This is the rear half of a toy robot's head, which turns by hand on a neck post and is cemented to the front half. Datum: the neck axis, at the post's shoulder, on which the head stands. The seam is the upright plane through that axis.

- Post: 10.8 mm diameter below the shoulder. Above it, an O-ring of 8 × 1 mm at height 1.1 needs a 9.6 mm bore. A flange of 11.2 mm runs from 2.3 to 3.8, with a 3 mm slot at the back.
- Front half: half widths at the seam are 6.5 at height 0, 9.5 at 6.4, 9.9 at 12.2 and 9.6 at 19. Its ears reach 12.8 at 8.8 and 12.4 at 16.2. Sockets of 1.65 mm, 2.4 deep, lie at ±5.6, height 13.8.
- A cap's round spigot, 11 mm, comes down to height 16.8.

A child may pull the head up with 70 N; count on half. The styling wants an aerial on the robot's left only. Quantity: 100,000 a year.

The pull decides the bottom of this shell. It is an ABS moulding with 1.5 mm walls, but the floor round the neck is raised to 2.2 mm. That floor forms the 9.6 mm bore for the O-ring and hooks under the flange. Half the pull, 35 N, rests on about 10.7 mm² of flange, which is 3.3 MPa.

The seam runs through the neck axis, so both halves close round the post, and every neck recess is half-round and leaves the mould straight. Two pins of 1.6 mm, 2 mm long, line the halves up while the cement sets.

The ears continue those of the front half. They are hollowed from the seam to walls of 1.5 mm, because thicker ears would sink: a slot 1.5 mm high would still leave lumps about 4 mm thick above and below it. Only behind the bosses of the two pins is the ear left full, as a hollow there would be an undercut. The aerial is a fin 4.2 mm thick on the left ear. It starts at the seam and tapers by 6° toward the back, so it releases with the shell.

Solid at 4.2 mm, the aerial would sink too, so a pocket 2.7 mm deep from the seam leaves it walls of 1.5 mm. The pocket is open to the front. About 1.3 mm of wall parts it from the ear's hollow, so the head stays closed.

The part in FreeCAD (millimetres):

```python
"""Head back, drawn where it stands on the robot, which faces -y: the neck axis is at x = 0, y = -3, and the post's shoulder (height 0 in the brief) at z = 176.6."""

import math
import FreeCAD as App
import Part
from FreeCAD import Vector

WALL = 1.5
END_DRAFT = 2.0
NECK_Y = -3
RIB_DRAFT = 0.7
LEAD_IN = 0.3
DOWEL_BOSS, DOWEL_D, DOWEL_L = 3.4, 1.6, 2
GLUE = 0.05
NECK_RING = (8, 1)
SQUEEZE = 0.2  # of their cord
PLAY = 0.2


def tan(degrees):
    return math.tan(math.radians(degrees))


def both(points):
    """A symmetric line of corners from its half."""
    return [(-p[0], *p[1:]) for p in reversed(points) if p[0]] + list(points)


def box(u0, u1, v0, v1):
    return [(u0, v0), (u1, v0), (u1, v1), (u0, v1)]


def grown(outline, by):
    """An outline of corners (u, v), larger all round."""
    turn = math.copysign(1, sum(a[0] * b[1] - a[1] * b[0] for a, b in zip(outline, [*outline[1:], outline[0]])))
    flat, moved = [Vector(u, v, 0) for u, v in outline], []
    for k, here in enumerate(flat):
        a = (here - flat[k - 1]).normalize()
        b = (flat[(k + 1) % len(flat)] - here).normalize()
        mitre = (a + b) * (by * turn / (1 + a.dot(b)))
        moved.append((here.x + mitre.y, here.y - mitre.x))
    return moved


def wire(outline, out):
    """A closed wire through corners (x, z), at a distance behind the parting."""
    points = [Vector(u, NECK_Y + out, v) for u, v in outline]
    return Part.makePolygon(points + points[:1])


def prism(outline, start, end, draft):
    """An outline carried backward from the parting; it narrows toward the end."""
    narrow = grown(outline, -abs(end - start) * tan(draft))
    return Part.makeLoft([wire(outline, start), wire(narrow, end)], True, True)


def stud(at, diameter, root, tip):
    """A pin that points forward, with a lead-in at its tip."""
    radius, forward = diameter / 2, Vector(0, -1, 0)
    shank = Part.makeCylinder(radius, root - tip - LEAD_IN, Vector(at[0], NECK_Y + root, at[1]), forward)
    point = Part.makeCone(radius, radius - LEAD_IN, LEAD_IN, Vector(at[0], NECK_Y + tip + LEAD_IN, at[1]), forward)
    return shank.fuse(point)


def post(at, diameter):
    """A round boss from the parting out through the skin; it widens."""
    return Part.makeCone(diameter / 2, diameter / 2 + 30 * tan(RIB_DRAFT), 30, Vector(at[0], NECK_Y, at[1]), Vector(0, 1, 0))


def spans(lengths, blends):
    """Straights and blends along a line of corners, as lists of (corner, next corner, share of the way)."""
    ends, out = [], []
    for k, length in enumerate(lengths):
        a, b = blends[k] / length, blends[k + 1] / length
        ends.append((a / (a + b),) * 2 if a + b > 0.8 else (a, 1 - b))
    for k, (a, b) in enumerate(ends):
        n = k + 1
        if b > a:
            out.append([(k, n, a), (k, n, b)])
        if blends[n] and n < len(blends) - 1:
            out.append([(k, n, b), (k, n, 1), (n, n + 1, ends[n][0])])
    return out


def levelled(ring):
    """A section's corners laid into their mean plane, so that it can close the body."""
    centre = sum(ring, Vector()) * (1 / len(ring))
    normal = sum(((a - centre).cross(b - centre) for a, b in zip(ring, ring[1:] + ring[:1])), Vector()).normalize()
    return [p - Vector(0, (p - centre).dot(normal) / normal.y, 0) for p in ring], normal


def sunk(net, depth):
    """A net of sections moved inward by depth, for the inside of a wall."""
    rows, columns = len(net), len(net[0])
    way = math.copysign(1, levelled(net[rows // 2])[1].dot(sum(net[-1], Vector()) - sum(net[0], Vector())))
    caps = {0: levelled(net[0])[1] * way, rows - 1: levelled(net[-1])[1] * -way}
    moved = [[] for _ in net]
    for i in range(rows):
        for j in range(columns):
            along = [(net[i + s][j] - net[i][j]) * s for s in (-1, 1) if 0 <= i + s < rows]
            across = [(net[i][j + s] - net[i][j]) * s for s in (-1, 1) if 0 <= j + s < columns]
            normals = [a.cross(b).normalize() * way for a in along for b in across] + ([caps[i]] * 2 if i in caps else [])
            if j in (0, columns - 1):
                normals = [Vector(n.x, n.y, 0) for n in normals]
            shift = Vector()
            for _ in range(12):
                shift = shift + sum([n * ((depth - n.dot(shift)) / len(normals)) for n in normals], Vector())
            moved[i].append(net[i][j] + shift)
    return moved


def curve(points):
    if len(points) == 2:
        return Part.LineSegment(*points).toShape()
    bezier = Part.BezierCurve()
    bezier.setPoles(points)
    return bezier.toShape()


def patch(poles):
    surface = Part.BezierSurface()
    surface.increase(len(poles) - 1, len(poles[0]) - 1)
    for i, row in enumerate(poles, 1):
        for j, pole in enumerate(row, 1):
            surface.setPole(i, j, pole)
    return surface.toShape()


def blend_loft(net, row_blends, corner_blends, depth=0.0):
    """A loft through sections of corners, straight from corner to corner, with every crease blended over its given length.
    The sections begin and end on the parting plane. With depth: the same body, that far under the skin."""
    columns = len(net[0])
    steps = [sum((b - a).Length for a, b in zip(*pair)) / columns for pair in zip(net, net[1:])]
    sides = [sum((ring[j + 1] - ring[j]).Length for ring in net) / len(net) for j in range(columns - 1)]
    net = [levelled(net[0])[0], *net[1:-1], levelled(net[-1])[0]]
    if depth:
        net = sunk(net, depth)
        past = min(p.z for ring in net for p in ring[1:-1] + [Vector()]) - 0.4 - depth / 2
        net = [[Vector(p.x, p.y, past) if j in (0, columns - 1) else p for j, p in enumerate(ring)] for ring in net]
        net = [levelled(net[0])[0], *net[1:-1], levelled(net[-1])[0]]
    net = [[Vector(p.x, NECK_Y + p.z, p.y) for p in ring] for ring in net]
    along = spans(steps, [b if b > depth else 0 for b in row_blends])
    across = spans(sides, [b if b > depth else 0 for b in corner_blends])

    def point(row, column):
        (i, k, s), (j, n, t) = row, column
        return (net[i][j] * (1 - t) + net[i][n] * t) * (1 - s) + (net[k][j] * (1 - t) + net[k][n] * t) * s

    faces = [patch([[point(r, c) for c in strip] for r in band]) for band in along for strip in across]
    first, last = across[0][0], across[-1][-1]
    chords = []
    for row in (along[0][0], along[-1][-1]):
        chords.append(curve([point(row, first), point(row, last)]))
        faces.append(Part.Face(Part.Wire([curve([point(row, c) for c in strip]) for strip in across] + chords[-1:])))
    up = [curve([point(r, first) for r in band]) for band in along]
    down = [curve([point(r, last) for r in band]) for band in reversed(along)]
    faces.append(Part.Face(Part.Wire([*up, chords[1], *down, chords[0]])))
    shell = Part.makeCompound(faces)
    shell.sewShape()
    return Part.makeSolid(shell.Shells[0])


def body(skin, depth=0.0):
    """The outer form of a half shell as a solid, or what lies more than depth under its surface. A row is (height, blend, corner, ...),
    and a corner is (across, out from the parting) or (across, out, its own height)."""
    corner_blends, rows = skin
    ends = {0: tan(END_DRAFT), len(rows) - 1: -tan(END_DRAFT)}
    net = [[Vector(c[0], c[2] if c[2:] else row[0] + ends.get(k, 0) * c[1], c[1]) for c in row[2:]] for k, row in enumerate(rows)]
    return blend_loft(net, [row[1] for row in rows], corner_blends, depth)


HEAD_Z, CROWN_Z = 176.6, 195.6
HEAD_BACK = ([0, 2, 2, 2, 0, 2, 2, 2, 0], [
    (HEAD_Z, 0, *both([(0, 6.5), (2.6, 6.3), (4.8, 4.9), (6.2, 2.4), (6.5, 0)])),
    (178.6, 2, *both([(0, 7.4), (3, 7.2), (5.6, 5.6), (7.3, 2.7), (7.6, 0)])),
    (183, 2, *both([(0, 10.6), (4, 10.3), (7.4, 8), (9.2, 4), (9.5, 0)])),
    (188, 3, *both([(0, 12.6), (4.4, 12.2), (7.8, 9.6), (9.6, 5), (9.9, 0)])),
    (CROWN_Z, 0, *both([(0, 11.6), (4.2, 11.1), (7.4, 8.6), (9.3, 4.4), (9.6, 0)])),
])
EAR = ([0, 0, 0.5, 0], [
    (181.8, 0, (4.6, 0), (4.8, 5), (8, 4.5), (8.6, 0)),
    (185.4, 0.5, (4.6, 0), (4.8, 11, 187), (12, 10.4, 187), (12.8, 0)),
    (192.8, 0, (4.6, 0), (4.8, 9.8), (11.7, 9.6), (12.4, 0)),
])

NECK_BASE_D = 10.8
NECK_FLANGE_D = 11.2
NECK_BORE = NECK_RING[0] + 2 * NECK_RING[1] * (1 - SQUEEZE)
NECK_FLANGE_Z = (178.9, 180.4)
DOME_SPIGOT_D = 11
HEAD_DOWELS = [(-5.6, 190.4), (5.6, 190.4)]
FIN = [(9, 192), (10.4, 195.6), (12.4, 198.4), (15.6, 198.4), (17.4, 191.4), (15.6, 187.4), (12, 190.4)]
FIN_T = 4.2


def head_openings():
    """Room for the neck's base, journal and flange, and for the dome's spigot."""
    steps = [
        (NECK_BASE_D + PLAY, 170, HEAD_Z),
        (NECK_BORE, 170, 180),
        (NECK_FLANGE_D + 2 * PLAY, NECK_FLANGE_Z[0] - 0.1, NECK_FLANGE_Z[1] + 0.2),
        (DOME_SPIGOT_D + 2 * GLUE, 192.4, 200),
    ]
    return [Part.makeCylinder(diameter / 2, high - low, Vector(0, NECK_Y, low)) for diameter, low, high in steps]


def ears(depth=0.0):
    ear = body(EAR, depth)
    return [ear, ear.mirror(Vector(0, 0, 0), Vector(1, 0, 0))]


head = body(HEAD_BACK).fuse(ears()).removeSplitter()
head = head.fuse(prism(FIN, 0, FIN_T, 6)).removeSplitter()
head = head.cut(prism(grown(FIN, -WALL), -0.2, FIN_T - WALL, 6))  # hollows the aerial
head = head.cut(body(HEAD_BACK, WALL))
# hollows the ears, but not behind the pins' bosses, where that would be an undercut
for ear in ears(WALL):
    head = head.cut(ear.cut([post(at, DOWEL_BOSS + 0.2) for at in HEAD_DOWELS]))

# bosses and the neck's seat, ended inside the wall
within = body(HEAD_BACK, WALL / 2)
bosses = [post(at, DOWEL_BOSS).common(within) for at in HEAD_DOWELS]
pins = [stud(at, DOWEL_D, 0.5, -DOWEL_L) for at in HEAD_DOWELS]
# the floor is raised to lengthen the bore in which the friction ring runs
neck_seat = prism(box(-8, 8, HEAD_Z + 1, NECK_FLANGE_Z[0] - 0.1), 0, 14, RIB_DRAFT).common(within)
head = head.fuse([*bosses, *pins, neck_seat]).removeSplitter()
head = head.cut(head_openings()).removeSplitter()

result = head
Part.show(result)
```
